We need the inner half of a hollow boot, the left one of the two that a small robot-shaped camera stands on. With distances taken outward from the robot's centre plane, forward from its neck axis and up from the table, the outer half meets this one 18 mm out as far as 21 mm up; higher up the joint steps in, to 14.3 mm out from 41 mm. The outer half has 4.4 mm bosses with 1.6 mm holes, ending at the joint, at (forward, up) -17.5, 10; 9, 10; and -1, 27. A rubber pad 0.5 mm thick, under both halves, lies between the sole and the table. The hip rests on the leg 47.6 mm up. Its opening, 6.1 x 10.2 mm and centred 14.3 mm out, is shared with the outer half, and above it a chest boss ends 5 mm forward, 52.6 mm up. The other boot begins 1 mm beyond the centre plane, which this part must not cross. It may bear the full 3 N. Make 100,000 a year.

This side faces the other boot across a narrow gap, so it is the place to hide the screws. Three wells of 4.5 mm open on it and end 2 mm short of the joint. There the heads of 2 mm screws bear, and 8 mm screws reach 6 mm into the outer half's bosses. Tubes of 6.6 mm round the wells carry the clamping force straight to those bosses. The leg must therefore be closed before it goes on the body.

The part is an ABS injection moulding that opens sideways, with walls of about 2.5 mm and three short ribs across the sole.

At the top it brings its half of the tenon, 3 mm wide, that passes through the hip. Above 50 mm the tenon's rear is cut away and the front 4 mm stays. A screw from behind goes through a hole that lies half in each half of the leg, so it fixes both halves to the chest. It runs along the joint and can't hold it shut; at the top the hip's opening does that, as it is only 0.1 mm wider than the whole tenon of 6 mm.

The model, in build123d:

```python
"""Left leg inner."""

import functools
import math
from bisect import bisect
from itertools import accumulate
from build123d import *

WALL = 2.0
DRAFT = 0.6
SIDES = (1, -1)
SCREW = dict(d=2.0, head=3.8, pilot=1.6, clear=2.3, boss=4.4, well=4.5, tube=6.6)
HIP_Z, HIP_X = 47.6, 14.3
TENON, TENON_H, TENON_SEAT_Y, HIP_SCREW_Z = (6, 10), (2.4, 7.8), 1, 52.6  # its front part rises to take a screw
HIP_SCREWS, HIP_PAD = [(s * HIP_X, HIP_SCREW_Z) for s in SIDES], (13, 15)  # the pad's inner edge and length
SOLE_T = 0.5
LEG = [[(SOLE_T - 0.1, 1.8, 34.2, -32.9, 35.3, 3.5, 0), (1.3, 1, 35, -33.7, 36.1, 3.5, 0)],
       [(7.8, 1.1, 34.8, -33.4, 35.7, 3.5, -0.015)],
       [(10.5, 1.4, 34.2, -32.4, 33.6, 3.5, 0.03), (13.2, 2.1, 33.2, -30, 28.5, 3.6, 0.08), (14.8, 3, 32.2, -27, 22, 4.1, 0.105), (15.3, 3.9, 31.2, -24.6, 16.6, 5, 0.105)],
       [(17.5, 4.1, 30.8, -23.8, 16.2, 5, 0.11)],
       [(18, 3.1, 31.8, -25, 17.2, 5, 0.11)],
       [(25, 3.7, 29.9, -20, 16, 4.8, 0.06), (32, 4.4, 27.8, -15, 14.3, 4.5, 0)],
       [(34.5, 5.2, 26.8, -13.1, 11.3, 4, -0.05), (36.4, 9.5, 22.5, -10, 7.5, 3.4, -0.05)],
       [(38.2, 7.7, 23.6, -11.5, 10.4, 3, -0.05)],
       [(42.5, 8.8, 22.8, -10.8, 10.1, 3, 0), (HIP_Z - 0.25, 11, 21.8, -9.8, 9.5, 3, 0)],
       [(HIP_Z - 0.05, 13.5, 15.1, -4, 4, 3, 0)]]
LEG_ROOM = [(2, 3.6, 32.4, -31.1, 33.5, 3.6, 0), (6.5, 3.7, 32.2, -31, 33.3, 3.6, 0), (9.3, 3.8, 31.8, -29.9, 30.8, 3.8, 0.04), (11.3, 4.2, 31.2, -27.6, 26.5, 4.2, 0.08),
            (12.6, 4.6, 30.6, -24.4, 19.1, 5.5, 0.1), (14.3, 6.1, 28.9, -22.3, 14.5, 5.5, 0.11), (20.5, 6.1, 28.3, -20, 14, 5.5, 0.1), (25, 6.2, 27.3, -17, 13.5, 5.5, 0.06),
            (30.6, 6.7, 25.6, -12.9, 11.8, 5.5, 0), (33, 7.4, 24.5, -11.2, 8.5, 3.9, -0.04), (35, 11.6, 20.4, -8, 5.4, 4.3, -0.05), (37, 11.9, 20.1, -7.6, 5.2, 4.3, -0.05),
            (40, 10.7, 20.6, -8.7, 7.8, 3.3, -0.03), (46.5, 12.2, 19.4, -7.6, 7.1, 3.3, 0)]
LEG_SEAM = [(18, -20), (18, 21), (17.2, 32), (16.2, 35), (16, 38), (HIP_X, 41), (HIP_X, 80)]
KNEE = (6, 10.4, 33.5, 38.3)  # width, front, from and to height
DISC_AT, DISC_D, DISC_T, DISC_LEAN = (32.3, -10.8, 17.6), 12.6, 1.2, 15
LEG_SCREWS = [(-17.5, 10), (9, 10), (-1, 27)]
LEG_WALL, BOOT_RIBS = 2.5, (-9, 0, 22)


def ease(t):
    t = min(max(t, 0), 1)
    return t * t * (3 - 2 * t)


def evenly(rows, count):
    """Rows at even steps, on curves that pass through the given ones and never overshoot them."""
    run = [0, *accumulate(math.hypot(b[0] - a[0], max(abs(v - u) for u, v in zip(a[1:5], b[1:5]))) for a, b in zip(rows, rows[1:]))]
    rates = [[(v - u) / (t - s) for u, v in zip(a, b)] for a, b, s, t in zip(rows, rows[1:], run, run[1:])]
    slopes = [rates[0], *([2 * p * q / (p + q) if p * q > 0 else 0 for p, q in zip(a, b)] for a, b in zip(rates, rates[1:])), rates[-1]]
    out = []
    for i in range(count):
        s = run[-1] * i / (count - 1)
        k = min(bisect(run, s), len(rates)) - 1
        h = run[k + 1] - run[k]
        t = (s - run[k]) / h
        out.append([a + (b - a) * ease(t) + h * t * (1 - t) * ((1 - t) * p - t * q) for a, b, p, q in zip(rows[k], rows[k + 1], slopes[k], slopes[k + 1])])
    return out


def inset(rows, depth):
    """The rows of the surface that lies depth inside the given one (outside, if negative)."""
    fine, out = evenly(rows, 240), []
    for row in fine:
        if fine[0][0] + depth <= row[0] <= fine[-1][0] - depth:
            near = [(q, math.copysign(math.sqrt(depth**2 - (q[0] - row[0]) ** 2), depth)) for q in fine if abs(q[0] - row[0]) < abs(depth)]
            edges = [way * (max if depth > 0 else min)(way * q[i] + d for q, d in near) for i, way in ((1, 1), (2, -1), (3, 1), (4, -1))]
            out.append([row[0], *edges, *row[5:]])
    return out


def section(row, count, form):
    """The closed outline of one row: a superellipse, rounded a little more for draft."""
    height, x0, x1, y0, y1, n, slope = row
    middle = (y0 + y1) / 2 if form is None else 0
    points = []
    for k in range(count):
        c, s = math.cos(turn := math.tau * (k / count - 0.25)), math.sin(turn)
        if form is None:
            c, s = s, -c
        r = 0.9 * (abs(c) ** n + abs(s) ** n) ** (-1 / n) + 0.1
        y = middle + (y1 - middle if s > 0 else middle - y0) * r * s
        point = ((x0 + x1) / 2 + (x1 - x0) / 2 * r * c, y, height + slope * y)
        points.append(Vector(form(*point) if form else point))
    return Wire([Edge.make_spline(points, periodic=True, parameters=list(range(count + 1)))])


def hull(rows, depth=0, form=None, steps=12, count=32):
    """A smooth solid through rows. With form, which moves each point, it is widest at y = 0."""
    return Solid.make_loft([section(row, count, form) for row in evenly(inset(rows, depth) if depth else rows, steps)])


def creased_hull(parts, count=40):
    """A solid through lists of rows, each of which goes on from the last row before it."""
    lists = [parts[0], *([a[-1], *b] for a, b in zip(parts, parts[1:]))]
    lofts = [hull(rows, steps=2 if len(rows) == 2 else 2 * len(rows), count=count) for rows in lists]
    sides = [face for loft_ in lofts for face in loft_.faces() if face.geom_type != GeomType.PLANE]
    caps = [Face(section(row, count, None)) for row in (parts[0][0], parts[-1][-1])]
    return Solid(Shell(sides + caps)).fix()


BASE = (Align.CENTER, Align.CENTER, Align.MIN)
LEAN = math.tan(math.radians(DRAFT))
CUT, KEEP = Mode.SUBTRACT, Mode.INTERSECT


def across_y(y, way, points):
    """Places at (x, z) in the plane y, whose z points toward way * y."""
    return Locations([Plane((x, y, z), (1, 0, 0), (0, way, 0)) for x, z in points])


def across_x(x, way, points):
    """Places at (y, z) in the plane x, whose z points toward way * x."""
    return Locations([Plane((x, y, z), (0, 1, 0), (way, 0, 0)) for y, z in points])


def post(d, length, mode=Mode.ADD):
    """A round boss or well that widens from its tip by the draft."""
    Cone(d / 2, d / 2 + LEAN * length, length, align=BASE, mode=mode)


def rib(width, height, length, mode=Mode.ADD):
    """A rib that widens from its tip by the draft."""
    grow = LEAN * length
    Wedge(width, length, height, -grow, -grow, width + grow, height + grow, rotation=(90, 0, 0), align=(Align.CENTER, Align.MIN, Align.CENTER), mode=mode)


def bore(d, depth):
    Cylinder(d / 2, depth, align=BASE, mode=CUT)


def between(low, high, plane=Plane.YZ):
    """All between two heights; it narrows for draft on both sides of the plane's origin."""
    with BuildPart() as slab:
        with BuildSketch(plane):
            Polygon(*mirrored([(0, low), (50, low + 50 * LEAN), (50, high - 50 * LEAN), (0, high)]), align=None)
        extrude(amount=60, both=True)
    return slab.part


def mirrored(points):
    """A half outline, completed across x = 0."""
    return [*points, *((-x, z) for x, z in reversed(points) if x)]


DISC_SEAT = Pos(DISC_AT) * Rot(0, 90 - DISC_LEAN, 0) * Pos(0, 0, 0.3 - DISC_T)


def seam_x(z):
    (x0, z0), (x1, z1) = next(pair for pair in zip(LEG_SEAM, LEG_SEAM[1:]) if pair[1][1] > z)
    return x0 + (x1 - x0) * (z - z0) / (z1 - z0)


def beside_seam(way):
    """All that lies on one side of a leg's seam."""
    with BuildPart() as side:
        with BuildSketch(Plane.XZ):
            Polygon(*[*LEG_SEAM, (18 + way * 50, LEG_SEAM[-1][1]), (18 + way * 50, LEG_SEAM[0][1])][::-way], align=None)
        extrude(amount=70, both=True)
    return side.part


def tenon():
    """It passes through the hip's floor, and a screw draws it against a boss of the chest"""
    with BuildPart() as tenon_:
        with BuildSketch(Plane.XY.offset(HIP_Z - 0.6)) as plan:
            with Locations((HIP_X, 0)):
                Rectangle(*TENON)
            chamfer(plan.vertices(), 0.5)
        extrude(amount=TENON_H[1] + 0.6)
        with Locations((HIP_X, TENON_SEAT_Y, HIP_Z + TENON_H[0])):
            Box(*TENON, TENON_H[1], align=(Align.CENTER, Align.MAX, Align.MIN), mode=CUT)
        with across_y(TENON_SEAT_Y, 1, HIP_SCREWS[:1]):
            bore(SCREW["clear"], TENON[1])
    return tenon_.part


@functools.cache
def leg_skin():
    width, front, low, high = KNEE
    with BuildPart() as skin:
        add(creased_hull(LEG))
        add(between(SOLE_T, 60, Plane.XZ.shift_origin((seam_x(0), 0, 0))), mode=KEEP)
        with BuildSketch(Plane.XY.offset(low)):
            with Locations((seam_x(36), front)):
                Polygon(*mirrored([(width / 2, -3.6), (width / 2, -0.8), (width / 6 + 0.2, -0.7), (width / 6, -0.2)]), align=None)
        extrude(amount=high - low, dir=(0, 0, 1))
        with Locations(DISC_SEAT * Pos(0, 0, DISC_T - 0.3)):
            Cone(DISC_D / 2 + 2.2, DISC_D / 2 + 1, 3, align=(Align.CENTER, Align.CENTER, Align.MAX))
        with Locations(DISC_SEAT):
            Cone(DISC_D / 2 - 0.1, DISC_D / 2 + 0.45, 1.8, align=BASE, mode=CUT)
        with BuildSketch(Plane.YZ.offset(HIP_PAD[0])):  # the pad that the hip stands on follows its draft
            with Locations((0, HIP_Z)):
                Polygon(*mirrored([(HIP_PAD[1] / 2, -0.6), (HIP_PAD[1] / 2, LEAN * HIP_PAD[1] / 2), (0, 0)]), align=None)
        extrude(amount=HIP_X + TENON[0] / 2 - HIP_PAD[0], dir=(1, 0, 0))
        add(tenon())
    return skin.part


def leg_room(way, boss):
    """The room in one half, round its screw bosses and the ribs on its sole"""
    floor = SOLE_T + LEG_WALL
    with BuildPart() as room:
        add(hull(LEG_ROOM, steps=24))
        add(between(floor, 60, Plane.XZ.shift_origin((seam_x(0), 0, 0))), mode=KEEP)
        add(between(0, HIP_Z - LEG_WALL, Plane.XZ.shift_origin((HIP_X, 0, 0))), mode=KEEP)
        for at in LEG_SCREWS:
            with across_x(seam_x(at[1]) - way, way, [at]):
                post(boss, 18, CUT)
        with across_x(seam_x(0) + way * 0.5, way, [(y, floor + 2) for y in BOOT_RIBS]):
            rib(1.5, 6, 16, CUT)
    return room.part


def leg_half(way, boss):
    with BuildPart() as half:
        add(leg_skin())
        add(beside_seam(way), mode=KEEP)
        add(leg_room(way, boss), mode=CUT)
    return half.part


def leg_wells():
    with BuildPart() as wells:
        for at in LEG_SCREWS:
            with across_x(seam_x(at[1]) - WALL, -1, [at]):
                post(SCREW["well"], 17)
    return wells.part


@functools.cache
def make_right_leg_inner():
    with BuildPart() as half:
        add(leg_half(-1, SCREW["tube"]))
        add(leg_wells(), mode=CUT)
        for at in LEG_SCREWS:
            with across_x(seam_x(at[1]) + 0.5, -1, [at]):
                bore(SCREW["clear"], WALL + 1)
    return half.part


right = make_right_leg_inner()

with BuildPart() as piece:
    add(mirror(right, Plane.YZ, mode=Mode.PRIVATE))

result = piece.part
```
